The front roller bearing of a lathe spindle sits on a 1:12 taper, and this part stops it where its internal clearance is just gone, a place that differs slightly from one headstock to the next and is measured at assembly. Taking the spindle's shoulder as datum (165 mm across, its edge broken by 0.7 mm), the bearing's inner ring nominally ends 6 mm away, the spindle between them is 144.43 mm in diameter, and a fixed cover surrounds that space with a bore of 166 mm. The part turns with the spindle at up to 3,000 r/min and carries, besides the squeeze of the lock nut that drives the bearing up its taper, 17.5 kN of thrust toward the headstock, 12.5 kN from the tailstock at full pressure and 5 kN from the cut; 400 are needed a year.

The bearing's place has to be set on each spindle, so this is a solid ring whose thickness, nominally 6 mm, is ground to fit. The taper makes that a fine adjustment: 0.12 mm taken off lets the bearing climb and widen by 0.12 / 12 = 0.01 mm. Both faces are flat and parallel, since a wedge-shaped ring would tilt the bearing.

The 144.5 mm bore slides over the spindle with 0.07 mm of clearance, which also keeps the ring nearly central at speed. Its outside is 165 mm, like the shoulder, and leaves 0.5 mm all round to the fixed cover.

The shoulder touches it from 144.5 to 163.6 mm, an area of 4,620 mm². The thrust adds 17,500 / 4,620 = 3.8 MPa to the nut's squeeze, and C45 bears many times that without hardening. The ring is turned, then ground.

CAD program (OpenSCAD, mm):

```openscad
// Front spacer. Ground at assembly: it stops the roller bearing on its taper where the clearance is gone.

$fn = 360;
eps = 0.01;

FRONT_SPACER = 6;

inside = 144.5;
outside = 165;
width = FRONT_SPACER;

module ring() {
    difference() {
        cylinder(d = outside, h = width);
        translate([0, 0, -eps])
            cylinder(d = inside, h = width + 2 * eps);
    }
}

ring();
```
